This part carries three 33 kg motors and the switchgear beside a film slitter. Positions are (y, z) in mm from the winding shafts' line and the floor.

- Eight M12 pillars: (40, 1035), (110, 955), (310, 1130), (125, 460), (220, 410), (355, 635), (1040, 400), (1040, 1420).
- Driven shafts: (0, 1235), (0, 565), (830, 1190). They reach past your inner face, where their 112.5 mm pulleys end.
- Motors: 420 mm from these, at 15, -10 and -90 degrees from y. Their 87 mm pulleys reach through and move 25 mm in, 5 mm out. Each motor plate takes four M10 screws, ±100 mm along the belt and ±96 across. Belt pull: 700 N.
- M6 screws: y 630, 780, 930 at z 200 and 460; y 760 at 1340 and 1460; y 280 at 760 and 880; y 980, 1030 at 665 and 855; earth (1040, 280).
- Sixteen 6 mm hoses: (280, 700).
- Three steel lugs, welded to your outer face, for the M8 screws that push the motor plates out to tighten the belts: (227, 1394), (273, 613), (925, 930). Each covers 20 mm along its belt and 30 across.

One a machine, 40 a year.

One flat plate can hold everything, so all the positions come from a single set-up. I use 10 mm S235, cut to 1,070 x 1,330 mm with 20 mm corners, then drilled and tapped. The three lugs are welded on before it is painted, and the threads and the steel under the earth terminal are masked to stay bare. At 10 mm thick, an M10 thread is as long as its diameter, so the motor plates and switchgear screw straight in without nuts.

Each belt gets a long window. Its radius is 62 mm round the driven shaft, which clears the pulley's flange by almost 6 mm. It widens to 72 mm at a point 60 mm beyond the motor's centre, so the small pulley can pass through and move while the belt is slipped on. About 22 mm of metal is still left between its edge and the motor plate's screw holes.

The plate starts at y = 10, so the windows of the two winding shafts run out through its front edge. The third is closed all round.

The pillars have 13.5 mm clearance holes. A 90 mm hole lets the hose bundle through with room to bend.

The model, in CadQuery:

```python
"""Motor deck, drawn flat: x and y here are the brief's y and z, and the inner face is at z = 0. Each belt runs behind the deck and is slipped on through its window."""

from math import acos, atan2, cos, degrees, dist, radians, sin
import cadquery as cq

SIDES = (-1, 1)
CLEAR = {6: 6.6, 8: 9, 10: 11, 12: 13.5}


def plus(a, b):
    return a[0] + b[0], a[1] + b[1]


def polar(radius, angle, centre=(0, 0)):
    return plus(centre, (radius * cos(radians(angle)), radius * sin(radians(angle))))


def heading(a, b):
    return degrees(atan2(b[1] - a[1], b[0] - a[0]))


SHAFT_Z = (1235, 565)
DRAW = (830, 1190)
BELT_CENTRES = 420
SLED_SCREWS = [(u * 100, v * 96) for u in SIDES for v in SIDES]
DRIVEN = [(0, SHAFT_Z[0]), (0, SHAFT_Z[1]), DRAW]
BELT_ANGLES = (15, -10, -90)
MOTORS = [polar(BELT_CENTRES, a, p) for p, a in zip(DRIVEN, BELT_ANGLES)]
DECK_T = 10
PILLARS = [(40, 1035), (110, 955), (310, 1130), (125, 460), (220, 410), (355, 635), (1040, 400), (1040, 1420)]
INVERTER = (130, 240, 170, [(630, 330), (780, 330), (930, 330)])
CONTROLLER, VALVES = (260, 100, 90, [(760, 1400)]), (200, 100, 90, [(280, 820)])
STARTER = (45, 170, 100, [(1030, 760), (980, 760)])  # the blower's and the pump's
UNITS = (INVERTER, CONTROLLER, VALVES, STARTER)
DECK_HOLE, DECK_HOLE_D, EARTH = (280, 700), 90, (1040, 280)
UNIT_SCREWS = [(y, z + s * (high / 2 + 10)) for wide, high, deep, places in UNITS for y, z in places for s in SIDES]


def link(a, ra, b, rb):
    """Two eyes joined by their tangents."""
    way, spread = heading(a, b), degrees(acos((ra - rb) / dist(a, b)))
    return (
        cq.Workplane("XY")
        .moveTo(*polar(ra, way - spread, a))
        .lineTo(*polar(rb, way - spread, b))
        .threePointArc(polar(rb, way, b), polar(rb, way + spread, b))
        .lineTo(*polar(ra, way + spread, a))
        .threePointArc(polar(ra, way + 180, a), polar(ra, way - spread, a))
        .close()
    )


def sled_screws():
    return [polar(dist((0, 0), p), angle + heading((0, 0), p), motor) for motor, angle in zip(MOTORS, BELT_ANGLES) for p in SLED_SCREWS]


deck = (
    cq.Workplane("XY")
    .box(1080 - 10, 1500 - 170, DECK_T, centered=False)
    .translate((10, 170, 0))
    .edges("|Z")
    .fillet(20)
)
for driven, angle in zip(DRIVEN, BELT_ANGLES):
    window = link(driven, 62, polar(BELT_CENTRES + 60, angle, driven), 72)
    deck = deck.cut(window.extrude(DECK_T))

deck = (
    deck.faces(">Z")
    .workplane(origin=(0, 0, DECK_T))
    .pushPoints([DECK_HOLE])
    .hole(DECK_HOLE_D)
    .pushPoints(PILLARS)
    .hole(CLEAR[12])
    .pushPoints([*UNIT_SCREWS, EARTH])
    .hole(6)
    .pushPoints(sled_screws())
    .hole(10)
)

result = deck
```
